Behind a small motor sit a holding brake and, behind that, a resolver. One part must enclose the brake and hold the resolver's stator in line with the shaft. Distances run from the motor's rear face.

- Rear face: a centring recess 37 mm across and 1.2 mm deep.
- Four M3 x 80 tie bolts on a 31 mm square. Their threads lie 64 to 74 mm beyond the face, and other screws fill the last 4.5 mm.
- Brake: 33 mm across, stands out 9.5 mm. Three screw heads on a 27 mm circle reach 12 mm.
- Resolver: body 27.97 mm, 7 mm deep; its 36 mm flange seats at 47.5 mm. Two M2 screws, 32 mm apart, above and below. Its lead, 2.4 mm, leaves the rim at one side through a block 4 mm wide and must run back outside.
- A cover slides over everything: 37 mm round inside at the resolver, 38.8 x 44.8 mm at its rim. Two M2.5 screws hold it on the side away from the lead, 8 mm from the face and 21 mm apart. On the lead's side it has a slot, 8 mm wide and open at the rim, that reaches 22.5 mm from the face and lets the lead out.
- 500 a year.

The resolver has to run true to the motor's shaft, so this is a rigid milled part in 6061-T6, located by a 36.97 mm spigot.

- **Flange:** 38.4 x 44 mm, just inside the cover's rim. It is 11.5 mm thick, so an 80 mm bolt reaches 68.5 mm and gets 4.5 mm of thread without meeting the other screws.
- **Barrel:** 36 mm outside and 26 mm inside.
- **Brake end:** the bore opens to 34 mm for the brake, then steps to 32.4 mm for its screw heads.
- **Resolver end:** a 28 mm seat, 8 mm deep, with two M2 threads.
- **Lead:** an open channel, 8 mm wide, runs along the outside with its floor 14.5 mm from the axis. That keeps 1.5 mm of wall over the bore. The lead is laid in, not threaded through, and the cover slides on past it. A deeper cut at the end clears the lead's block.
- **Cover screws:** two M2.5 threads in the flange's side.

CAD program (build123d, mm):

```python
"""Brake housing. Closes the brake's room and carries the resolver's stator, whose lead lies in an open channel outside.

Origin on the face that the resolver's flange seats on, 47.5 mm from the motor's rear face; Z runs toward the motor, Y up and X toward the lead's side.
"""

from math import cos, radians, sin, tan
from build123d import *

LEAD_IN = 0.5
SLIP = 0.03  # off a spigot
PITCH = {2: 0.4, 2.5: 0.45, 3: 0.5, 4: 0.7, 5: 0.8}
CLEAR = {2: 2.4, 2.5: 2.9, 3: 3.4, 4: 4.5, 5: 5.5}
DRILL_POINT = 140


def four(x, y):
    return [(x, y), (-x, y), (-x, -y), (x, -y)]


def polar(r, *angles):
    return [(r * cos(radians(a)), r * sin(radians(a))) for a in angles]


BODY_L = 412.5
BLOCK_L = 27
BELT_FACE = BODY_L + BLOCK_L
TIE_AT = 31 / 2  # NEMA 17
TIES = four(TIE_AT, TIE_AT)
BELL_L = 10
STACK_L = 40
BAND_L = 24
STACK_AT = BELT_FACE - BELL_L - STACK_L
BAND_AT = STACK_AT - BAND_L
REGISTER_D = 37
REGISTER_L = 1
BRAKE_ROOM = 34
HOLDER_W, HOLDER_H, HOLDER_CORNER, HOLDER_FLANGE, HOLDER_D, HOLDER_L = 38.4, 44, 3.2, 11.5, 36, 47.5
HOLDER_AT = BAND_AT - HOLDER_L
HOLDER_BORE, HOLDER_HEADS, HOLDER_HEADS_AT, HOLDER_ROOM_AT, HOLDER_TAPPED = 26, 32.4, 34, 37.5, 8
RESOLVER_D = 28
RESOLVER_SEAT = 8
RESOLVER_THREAD = 5
RESOLVER_CIRCLE = 16
RESOLVER_EARS = (90, 270)
RESOLVER_HOLES = polar(RESOLVER_CIRCLE, *RESOLVER_EARS)
TERMINAL_L = 5
CHANNEL_W = 8
CHANNEL_FLOOR = 14.5
CHANNEL_L = 28
CAP_SCREW_AT = 357.5
CAP_SCREW_UP = 10.5


def broken(points):
    """A turned section (diameter, z); a third number is the chamfer on that corner."""
    out = []
    for before, here, after in zip(points[-1:] + points[:-1], points, points[1:] + points[:1]):
        if len(here) == 2:
            out.append(here)
            continue
        for other in (before, after):
            way = Vector((other[0] - here[0]) / 2, other[1] - here[1]).normalized() * here[2]
            out.append((round(here[0] + 2 * way.X, 4), round(here[1] + way.Y, 4)))
    return out


def turned(points):
    with BuildSketch(Plane.XZ) as half:
        with BuildLine():
            Polyline(*[(d / 2, z) for d, z in broken(points)], close=True)
        make_face()
    return half.sketch


def octagon(w, corner, z=0, h=None):
    """A square or oblong with its corners cut."""
    with BuildSketch(Plane.XY.offset(z)) as outline:
        Rectangle(w, h or w)
        chamfer(outline.vertices(), corner)
    return outline.sketch


def point_of(d):
    return d / 2 / tan(radians(DRILL_POINT / 2))


def core_of(d):
    return round(d - PITCH[d], 2)


def drilled_depth(d, thread):
    return thread + 3 * PITCH[d]


def spots(places, z, way):
    return [Plane((x, y, z), z_dir=(0, 0, way)) for x, y in places]


def cut_round(planes, points):
    """Cuts a hole of the section (diameter, depth) under each plane."""
    with BuildPart(mode=Mode.PRIVATE) as hole:
        revolve(turned([(0, 0), *[(p[0], -p[1], *p[2:]) for p in points]]), Axis.Z)
    with Locations(*planes):
        add(hole.part, mode=Mode.SUBTRACT)


def through(planes, d, depth):
    cut_round(planes, [(d, 0), (d, depth), (0, depth)])


def tapped(planes, d, thread):
    core, deep = core_of(d), drilled_depth(d, thread)
    cut_round(planes, [(d, 0), (d, thread), (core, thread), (core, deep), (0, deep + point_of(core))])


def seat(planes, d, depth):
    """A flat-bottomed bore with a lead-in."""
    cut_round(planes, [(d + 2 * LEAD_IN, 0), (d, LEAD_IN), (d, depth), (0, depth)])


def cap_screw_holes(x, origin):
    return [Plane((-x, up, CAP_SCREW_AT - origin), z_dir=(-1, 0, 0)) for up in (CAP_SCREW_UP, -CAP_SCREW_UP)]


CHANNELS = [(CHANNEL_FLOOR, CHANNEL_L), (HOLDER_BORE / 2 - 1, TERMINAL_L)]  # floor and length: for the resolver's lead, and for its terminal block

top = HOLDER_L + REGISTER_L
with BuildPart() as part:
    extrude(octagon(HOLDER_W, HOLDER_CORNER, HOLDER_L - HOLDER_FLANGE, HOLDER_H), HOLDER_FLANGE)
    revolve(turned([(0, 0), (HOLDER_D, 0, 0.3), (HOLDER_D, HOLDER_L), (REGISTER_D - SLIP, HOLDER_L), (REGISTER_D - SLIP, top, 0.3), (0, top)]), Axis.Z)
    rear = spots([(0, 0)], top, 1)
    through(rear, HOLDER_BORE, top)
    through(rear, HOLDER_HEADS, top - HOLDER_HEADS_AT)
    through(rear, BRAKE_ROOM, top - HOLDER_ROOM_AT)
    seat(spots([(0, 0)], 0, -1), RESOLVER_D, RESOLVER_SEAT)
    through(spots(TIES, HOLDER_L, 1), CLEAR[3], HOLDER_FLANGE)
    tapped(spots(RESOLVER_HOLES, 0, -1), 2, RESOLVER_THREAD)
    through(cap_screw_holes(HOLDER_W / 2, HOLDER_AT), 2.5, HOLDER_TAPPED)
    for floor, length in CHANNELS:
        with BuildSketch(Plane((floor, 0, length / 2), (0, 0, 1), (1, 0, 0))):
            SlotCenterToCenter(length, CHANNEL_W)
        extrude(amount=CHANNEL_W, mode=Mode.SUBTRACT)

result = part.part
```
